A drone arm folds down, and this lever on top of the joint keeps it up on the ground. Datum: the lever's pivot, a 6 mm pin on the arm, with x outward. The catch pin, also 6 mm, is on the body's side at x = -30, level with the pivot. The slot for the lever is 16.4 mm wide, and its floor lies 7 mm below both pins. The arm's top ends at x = 55. A spring 8 mm across pushes up at x = 30. An M4 thumb screw at x = 14, bearing on the arm, is to lock the lever and take all play out of the joint with about 600 N. The arm's weight pulls with 290 N, and with about ten times that for an instant in a hard landing. Raised by hand, the arm should snap in; a thumb releases it. Outdoors; 480 a year.

A plain hook would leave play, so its face leans 8 degrees. Turning the thumb screw down lifts the tail, sinks the hook and wedges it on the catch pin. That draws the joint shut and blocks the lever with the same screw. The hook has 2.5 mm of room above the pin, and can sink 2.1 mm before the lever's heel lands on the slot's floor.

In front of the hook a ramp rides over the pin, so the arm snaps in. The tail runs out to 72 mm, 17 mm past the arm's top, where a thumb reaches it. It meets the end of that top after 12 degrees, which frees the hook. A 2 mm deep pocket keeps the spring in place.

The wedge slides on a hard pin under load, so I use 420 stainless. I harden and temper the whole lever, not just the hook, since soft 420 rusts outdoors. The outline is one profile, milled from the side, 16 mm thick for the slot.

The model, in CadQuery:

```python
"""Latch lever. Pivot at the origin, along z. The hook lies at -x, behind a ramp; the thumb presses the tail down.

The lock screw bears on the arm: it wedges the hook down on the catch pin, which clamps the joint faces with some 600 N, and it blocks the tail."""

import math
import cadquery as cq

FOLD_L = 70
FOLD_FLOOR = 24.5
LATCH_X, LATCH_Z, LATCH_PIN_D, LATCH_PLAY, LATCH_SWING = 15, 31.5, 6, 0.2, 12
LEVER_W = 16
LEVER_TOP = 11.5
LEVER_TAIL = 72
LEVER_TAIL_T = 3.5
HOOK_DEEP = 3.5
HOOK_NOSE = 10
HOOK_WEDGE, HOOK_ROOM, HEEL_ROOM = 8, 2.5, 0.9  # the hook's face leans, and has room to sink as it draws the joint shut
LOCK_X = 14
SPRING_X = 45
SPRING_SEAT_D = 9
SPRING_SEAT = 2
LATCH_DROP = LATCH_Z - FOLD_FLOOR
TAIL_Z = (FOLD_L - LATCH_X) * math.sin(math.radians(LATCH_SWING)) - LATCH_DROP * math.cos(math.radians(LATCH_SWING))


def near(spots, reach=0.3):
    return lambda e: any((e.Center() - cq.Vector(x, y, 0)).Length < reach for x, y in spots)


def hook_face(y):
    """The point of the hook's face at that height; the face touches the catch pin."""
    lean = math.radians(HOOK_WEDGE)
    return (y * math.tan(lean) - 2 * LATCH_X - LATCH_PIN_D / 2 / math.cos(lean), y)


tip, root = hook_face(-HOOK_DEEP), hook_face(LATCH_PIN_D / 2 + HOOK_ROOM)
nose, back, heel = tip[0] - HOOK_NOSE, tip[0] + 11, HEEL_ROOM - LATCH_DROP  # the heel stops the lever when the arm is folded
side = [(nose, LEVER_TOP), (nose, 5.5), (tip[0] - 2, -HOOK_DEEP), tip, root, (back, root[1]), (back, -2), (-13, heel), (-7, heel), (6, -5.5), (18, TAIL_Z),
        (LEVER_TAIL, TAIL_Z), (LEVER_TAIL, TAIL_Z + LEVER_TAIL_T), (0, LEVER_TOP)]
lever = (
    cq.Workplane("XY", origin=(0, 0, -LEVER_W / 2))
    .polyline(side).close()
    .extrude(LEVER_W)
    .edges("|Z").filter(near([root, (back, root[1]), (nose, LEVER_TOP)])).fillet(3)
    .edges("|Z").filter(near([(6, -5.5), (18, TAIL_Z)])).fillet(8)
    .edges("|Z").filter(near([(LEVER_TAIL, TAIL_Z + LEVER_TAIL_T)])).fillet(2)
)

pivot = cq.Workplane("XY").circle((LATCH_PIN_D + LATCH_PLAY) / 2).extrude(LEVER_W, both=True)
spring_seat = cq.Workplane("XZ", origin=(SPRING_X - LATCH_X, TAIL_Z, 0)).circle(SPRING_SEAT_D / 2).extrude(-SPRING_SEAT)
lock = cq.Workplane("XZ", origin=(LOCK_X, 0, 0)).circle(4 / 2).extrude(2 * LEVER_TOP, both=True)

result = lever.cut(pivot).cut(spring_seat).cut(lock)
```
